We need an end piece that fixes a robot's upper-arm tube to a joint. Two go in each arm, so 6,000 a year.

Take the joint's seam as z = 0, with the tube on the positive side. The joint has a 112 mm recess with its floor at z = −5, is 116 outside with its rim at z = −0.1, and has ten M4 threads on a 100 circle at 30° steps, five on each side. Screws are M4 × 16 with 8 mm washers, tightened from the tube's side. A 3 mm pin stands 3 mm out of the recess floor at 180° on the same circle, and an M3 screw comes in radially at 0°, z = −2.5.

The aluminium tube is 86 outside, with an 80 mm seat bored 23 deep; its end face is to stand at z = 3.5. Wires run through the middle. The connection must carry 240 N m in bending or twist without play, and keep the two ends of the tube aligned in angle.

A thin flange with a plug can be turned from 6061-T6 in one piece, then drilled. The 111.9 mm spigot centres it in the joint, and the 3.5 mm rim brings the tube's end to its place. Ten 4.5 mm holes take the screws; their washers clear the tube by 3 mm.

The plug is 79.94 mm across and 22 long, leaving 0.06 mm for adhesive. A bond has no play and needs no thick wall for threads. In bending it sees about 240,000 / (π × 40² × 21) = 2.3 MPa, low for a structural adhesive. A 3 mm cross pin at z = 17.5, reamed through tube and plug together, fixes the angle.

The 73 mm bore leaves a 3.5 mm plug wall and wide room for wires. A hole at 180° clears the alignment pin, and an M3 thread takes the radial screw.

The model, in CadQuery:

```python
"""Tube flange."""

from math import cos, radians, sin
import cadquery as cq

PORT_D = 116
# keyhole coupling
SPIGOT_D = 112
SPIGOT = 5
COUPLING_PCD = 100
SCREW = 4
PITCH = {3: 0.5}
CLEAR = {4: 4.5}
COUPLING_FIT = 0.1  # off a coupling's spigot, which is pushed home by hand
BOND = 0.06  # play of a bonded seat
TIGHT = 0.02  # interference of a press fit
LEAD_IN = 0.4
COUPLING_ANGLES = [side * a for side in (1, -1) for a in (30, 60, 90, 120, 150)]
GREASE_THREAD = 5.5
GREASE_RELIEF = (6.35, 0.35)  # diameter and depth
PIN_D, PIN_L = 3, 6  # alignment and cross pins

TUBE_D, TUBE_FLANGE = 86, 3.5
TUBE_SEAT_D = 80
TUBE_SEAT = 22
TUBE_FLANGE_BORE = 73
CROSS_PINS = (8, 14)  # from a tube's end


def circle_of(pcd, angles):
    return [(pcd / 2 * cos(radians(a)), pcd / 2 * sin(radians(a))) for a in angles]


def lead_in(d, z, way, c=LEAD_IN):
    """A chamfered edge in a profile: way 1 starts a diameter at z, -1 ends it; c is negative in a bore."""
    return [(d - 2 * c, z), (d, z + way * abs(c))][::way]


def hole(d, depth, plane, origin):
    return cq.Workplane(plane, origin=origin).circle(d / 2).extrude(depth)


def drill_depth(d, thread):
    return thread + 1.6 * PITCH[d]


def tap_drill(d):
    return d - PITCH[d]


def grease_thread(body):
    """The screw's head reaches past the seam, so the lip is cut back under it."""
    mouth = (SPIGOT_D / 2, 0, -SPIGOT / 2)
    relief = (PORT_D / 2 - GREASE_RELIEF[1], 0, -SPIGOT / 2)
    return (
        body
        .cut(hole(3, -GREASE_THREAD, "YZ", mouth))
        .cut(hole(tap_drill(3), -drill_depth(3, GREASE_THREAD), "YZ", mouth))
        .cut(hole(GREASE_RELIEF[0], 3, "YZ", relief))
    )


def tube_flange_profile():
    end, plug, spigot = TUBE_FLANGE + TUBE_SEAT, TUBE_SEAT_D - BOND, SPIGOT_D - COUPLING_FIT
    outside = [*lead_in(spigot, -SPIGOT, 1), (spigot, 0), (PORT_D, 0),
               *lead_in(PORT_D, TUBE_FLANGE, -1, 0.6), (plug, TUBE_FLANGE), *lead_in(plug, end, -1, 0.8)]
    inside = [*lead_in(TUBE_FLANGE_BORE, -SPIGOT, 1, -1), (TUBE_FLANGE_BORE, end)]
    return [(d / 2, z) for d, z in [*outside, *inside[::-1]]]


def make_tube_flange():
    flange = cq.Workplane("XZ").polyline(tube_flange_profile()).close().revolve(360, (0, 0, 0), (0, 1, 0))
    screw_holes = (
        cq.Workplane("XY", origin=(0, 0, TUBE_FLANGE))
        .pushPoints(circle_of(COUPLING_PCD, COUPLING_ANGLES))
        .circle(CLEAR[SCREW] / 2)
        .extrude(-10)
    )
    flange = flange.cut(screw_holes)
    flange = flange.cut(hole(PIN_D + 0.1, PIN_L / 2 + 0.5, "XY", (-COUPLING_PCD / 2, 0, -SPIGOT)))
    flange = grease_thread(flange)
    return flange.cut(hole(PIN_D - TIGHT, 10, "YZ", (-TUBE_D / 2, 0, TUBE_FLANGE + CROSS_PINS[1])))


result = make_tube_flange()
```
